- Inside front wall of a shallow drawer. It takes the pull on the visible front into the drawer's body.
- Datum: front edge of the floor's upper face, at the middle.
- Drawer sides: inner faces 306.5 apart, rims 110.2 up.
- The visible front lies against this wall's front face, but only from about 122 to 150 up, which is above the rims.
- Worst load: 220 N forward on the front's top edge, 151 up, with the drawer locked.
- The case leaves 154 of height above the floor.
- Dry office. Two per pedestal, so 40,000 a year.

The pull arrives about 40 mm above the rims, so this wall is a short cantilever. A plain 0.76 sheet 302 wide would see 220 × 40.8 / 29 = 310 MPa there and fold forward.

I turn both ends back as 20 mm flanges that run on above the rims. On edge they are far stiffer: 8,980 N mm over two sections of 51 mm³ is 88 MPa, which mild steel bears. Below the rims the same flanges are spot welded to the drawer's sides, and a 14 mm flange at the bottom is welded to the floor.

The wall is 146 high, enough to back most of the front's contact face. The flanges' upper rear corners are rounded to 8, since hands pass them. It is stamped and flanged in a progressive die, then powder coated with the welded drawer.

The model, in FreeCAD:

```python
"""Box inner front."""

import FreeCAD as App
import Part
from FreeCAD import Vector

T = 0.76  # 22 gauge
R, GAP = 1, 0.5  # inside radius of bends; room between flanges
CORNER = R + T + GAP  # a flange stops so far short of a corner
LAP = 14  # spot-welded flanges
BOX_H = 153
LIP_H = 7
BODY_W = 308
GUSSET, GUSSET_R = 20, 8  # side flanges of the inner fronts

h = BOX_H - LIP_H
x = BODY_W / 2 - T


def prism(points, direction):
    return Part.Face(Part.makePolygon(points + points[:1])).extrude(direction)


def fillet_at(shape, radius, *middles):
    """Fillet the edges that have their middles at these points."""
    edges = [
        e for e in shape.Edges
        if any(e.CenterOfMass.distanceToPoint(m) < 1e-4 for m in middles)
    ]
    return shape.makeFillet(radius, edges)


# A wall across a drawer's body, flanged toward the rear
w = BODY_W / 2 - T - CORNER
upright = prism(
    [Vector(-w, y, z) for y, z in [(0, 0), (LAP, 0), (LAP, T), (T, T), (T, h), (0, h)]],
    Vector(2 * w, 0, 0),
)
upright = fillet_at(upright, R, Vector(0, T, T))
upright = fillet_at(upright, R + T, Vector(0, 0, 0))

sides = prism(
    [Vector(px, py, CORNER) for px, py in [
        (-x, 0), (x, 0), (x, GUSSET), (x - T, GUSSET),
        (x - T, T), (T - x, T), (T - x, GUSSET), (-x, GUSSET),
    ]],
    Vector(0, 0, h - 2 * CORNER),
)
sides = fillet_at(sides, R, Vector(T - x, T, h / 2), Vector(x - T, T, h / 2))
sides = fillet_at(sides, R + T, Vector(-x, 0, h / 2), Vector(x, 0, h / 2))

# Its side flanges rise above the rims and bring the pull from the front's recess into the body
wall = fillet_at(
    upright.fuse(sides).removeSplitter(),
    GUSSET_R,
    Vector(T / 2 - x, GUSSET, h - CORNER),
    Vector(x - T / 2, GUSSET, h - CORNER),
)

result = wall
Part.show(result)
```
